At each end of a warehouse robot's base, a bar hangs from the underside of the steel top plate and holds the end panel, a small camera and, at one end, the battery isolator. Take the middle of that underside as datum. The panel lies flat on the bar's outer face and has M5 screws 315 mm either side, 26.3 mm down. The camera sits behind the bar at the centre, 58.3 mm down; its nose is 16 mm across, with M3 threads 17 mm either side. The isolator's bracket hangs behind the bar from two M5 threads, 105 and 175 mm to one side and 23.3 mm down. The isolator's face plate lies in the bar's own plane, its top edge 62.3 mm down. Loads are hand forces on panel and switch. One design should serve both ends; 200 a year.

The bar is joined to a steel top plate, so S235 lets it be welded there, and 6.35 mm plate gives the panel's M5 screws almost eight turns of thread. It is laser-cut flat, 656 mm long, then tapped and countersunk.

Most of the bar is 43.3 mm deep. That takes the panel and bracket screws and stays 19 mm above the isolator's face plate. Only the middle reaches lower, in a tongue 72.3 mm deep and 56 mm wide at its foot, because the camera sits there. A bar of full depth would run into the isolator.

The camera looks through a 17 mm hole. Its two M3 screws and the bracket's two M5 screws enter from outside and are countersunk, so the panel lies flat over them. The bracket's holes are cut in every bar, which keeps one part for both ends.

The part in CadQuery (millimetres):

```python
"""End bar. x runs across the robot from its middle, y up from the warehouse floor, z outward from the bar's back face;
the top plate's underside, the brief's datum, is at y = 348.3."""

import cadquery as cq

WALL = 6.35
HEAVY = 12.7
CLEAR = {3: 3.4, 4: 4.5, 5: 5.5, 6: 6.6, 8: 9, 10: 11}
SUNK_HEAD = {3: 6.72, 4: 8.96, 5: 11.2, 6: 13.44, 8: 17.92, 10: 22.4}
SIDES = (-1, 1)
CHASSIS_TOP = 361
WALL_TOP = CHASSIS_TOP - HEAVY
END_SCREWS = [(-315, 322), (315, 322)]
BASE_CAMERA_Z = 290
SOCKET_AT = (-140, 255)
SWITCH_HANGERS = [(-35, 70), (35, 70)]


def shifted(points, dx, dy):
    return [(x + dx, y + dy) for x, y in points]


result = (
    cq.Workplane("XY")
    .polyline([(-328, WALL_TOP), (-328, 305), (-52, 305), (-28, 276), (28, 276), (52, 305), (328, 305), (328, WALL_TOP)])
    .close()
    .pushPoints(END_SCREWS)
    .circle(5 / 2)
    .pushPoints([(0, BASE_CAMERA_Z)])
    .circle(17 / 2)
    .extrude(WALL)
    .faces(">Z")
    .workplane(origin=(0, 0, WALL))
    .pushPoints([(s * 17, BASE_CAMERA_Z) for s in SIDES])
    .cskHole(CLEAR[3], SUNK_HEAD[3], 90)
    .faces(">Z")
    .workplane(origin=(0, 0, WALL))
    .pushPoints(shifted(SWITCH_HANGERS, *SOCKET_AT))
    .cskHole(CLEAR[5], SUNK_HEAD[5], 90)
)
```
